- Work rest at the rear of a belt grinder, where parts are ground freehand on a 100 mm wide belt that runs down onto it.
- Datum: belt's face at the pulley's axis, belt's middle. The working surface lies 2 mm above that axis.
- Normal gap to the belt 3 mm, adjustable from 2 to 6.
- It passes through a window 124 mm wide, whose sill lies 8 mm below the axis.
- Underneath, a bracket 8 mm thick supports it from 84 to 130 mm behind the belt. Its top lies 6 mm below the axis.
- Two wing knobs come up through the bracket's slots, 25 mm to either side and 112 mm behind the belt. Their M6 studs are 16 mm long, with a 1.6 mm washer.
- Load at the front edge: 166 N of belt drag plus 100 N by hand.
- Sparks and grit; work slides over the top.
- 400 a year.

Work must slide over the top without catching, so nothing may stand out of it. I use a plain 8 mm plate of S235, laser cut, with two M6 threads for the knobs. Of each 16 mm stud, 16 - 1.6 - 8 = 6.4 mm enters the plate, so it stays below the surface.

The plate is 116 mm wide. That supports work 8 mm past each edge of the belt and leaves 4 mm on each side in the window. Its underside clears the sill by 2 mm. It is 127 mm long, from the 3 mm gap to the bracket's rear edge.

The front 81 mm overhangs the bracket. With 266 N on the edge the moment is 21.5 N m, and a section of 116 x 8² / 6 = 1,240 mm³ sees 17 MPa. The edge sinks by about 0.05 mm, which doesn't matter beside a 3 mm gap.

The threads sit 28 mm behind the bracket's front edge, where each knob holds 266 x 81 / 28 / 2 = 385 N.

The model, in build123d:

```python
"""Rest table.

The origin is the middle of the top's front edge: 3 behind the belt's face and 2 above the pulley's axis. y runs away from the belt.
REST_Y and REST_KNOBS count y from the machine's zero, 448 ahead of the belt's face.
"""

from math import acos, sin, tan
from build123d import *

CUT = Mode.SUBTRACT
REST_Y = (451, 578)
REST_T = 8
REST_W = 116
REST_KNOBS = [(-25, 560), (25, 560)]


def span(ends):
    return ends[1] - ends[0]


def about(width):
    return -width / 2, width / 2


def outline(*corners):
    """A face through corners (u, v) or (u, v, radius)."""
    points, ends, edges = [Vector(c[0], c[1]) for c in corners], [], []
    for k, corner in enumerate(corners):
        here, radius = points[k], corner[2] if len(corner) > 2 else 0
        back, on = (points[k - 1] - here).normalized(), (points[(k + 1) % len(points)] - here).normalized()
        half = acos(max(-1, back.dot(on))) / 2
        ends.append((here + back * radius / tan(half), here + on * radius / tan(half)))
        if radius:
            edges.append(Edge.make_three_point_arc(ends[k][0], here + (back + on).normalized() * radius * (1 / sin(half) - 1), ends[k][1]))
    edges += [Edge.make_line(a[1], b[0]) for a, b in zip(ends, ends[1:] + ends[:1]) if (a[1] - b[0]).length > 1e-6]
    face = Face(Wire.combine(edges)[0])
    return face if face.normal_at().Z > 0 else -face


def prism(face, plane, length, mode=Mode.ADD):
    extrude(plane * face, amount=length, dir=plane.z_dir, mode=mode)


def rectangle(u, v, radius=0):
    return outline((u[0], v[0], radius), (u[1], v[0], radius), (u[1], v[1], radius), (u[0], v[1], radius))


def block(x, y, z, radius=0, mode=Mode.ADD):
    prism(rectangle(x, y, radius), Plane.XY.offset(z[0]), span(z), mode)


def rounds(d, plane, length, places=((0, 0),), mode=Mode.ADD):
    for place in places:
        prism(Pos(*place) * Face(Wire.make_circle(d / 2)), plane, length, mode)


def holes(d, plane, depth, places=((0, 0),)):
    rounds(d, plane, depth, places, CUT)


with BuildPart() as table:
    block(about(REST_W), (0, span(REST_Y)), (-REST_T, 0), 3)
    holes(6, Plane.XY, -REST_T, [(x, y - REST_Y[0]) for x, y in REST_KNOBS])

result = table.part
```
